Diagonal braces stiffen the upright frame of a palletizing robot. Each is a flat bar, 76 mm wide and 12.7 thick, held at both ends by an M16 screw into the frame's side. The brace must stand 18 mm off the frame, because a switch cable runs behind it. Your part fills that gap round each screw: four a robot, 600 a year.

The screws are tightened to 50 kN. I reckon on 5 kN along a brace when the arm brakes, in either direction, and the joint must neither slip nor rock. It is in plain view and gets the frame's white paint.

The brace's force acts in its mid-thickness, 24.4 mm from the frame, so 5 kN tries to rock the spacer with 122 N m. What resists is the clamp over the spacer's width. With 44 mm outside and 16.5 inside, the faces stay closed up to about 50 kN × 6.3 mm = 310 N m. Friction at 0.15 holds 7.5 kN, against the 5 that it must carry. That needs bare steel in the joint: the clamp stretches the screw by only about 0.06 mm, and paint that creeps would let much of it go. So the spacer's two faces are masked before painting, and so are the frame and the brace where the spacer and the screw's head bear on them.

The same width spreads the clamp to 41 MPa, so plain S235 is enough, and it sits well inside the 76 mm brace.

I turn it from bar to 18 mm length. Turning makes the two faces parallel, so the brace is not bent as its screws are tightened. The edges have 0.5 mm chamfers, and the bore leaves 0.5 mm for the screw.

CAD program (build123d, mm):

```python
"""Brace spacer."""

from functools import cache
from build123d import *

BRACE_GAP = 18


def half_section(*corners):
    """The (radius, z) outline of a turned piece; a third number chamfers that corner."""
    with BuildSketch(Plane.XZ) as sketch:
        Polygon(*[c[:2] for c in corners], align=None)
        for r, z, size in (c for c in corners if len(c) > 2):
            chamfer(sketch.vertices().sort_by_distance((r, z, 0))[0], size)
    return sketch.sketch


def sleeve(outer, bore, length, edge=0.5):
    revolve(half_section((bore / 2, 0, edge), (outer / 2, 0, edge), (outer / 2, length, edge), (bore / 2, length, edge)), Axis.Z)


def make_spacer(outer, length):
    with BuildPart() as spacer:
        sleeve(outer, 16.5, length)
    return spacer.part


@cache
def make_brace_spacer():
    return make_spacer(44, BRACE_GAP)


result = make_brace_spacer()
```
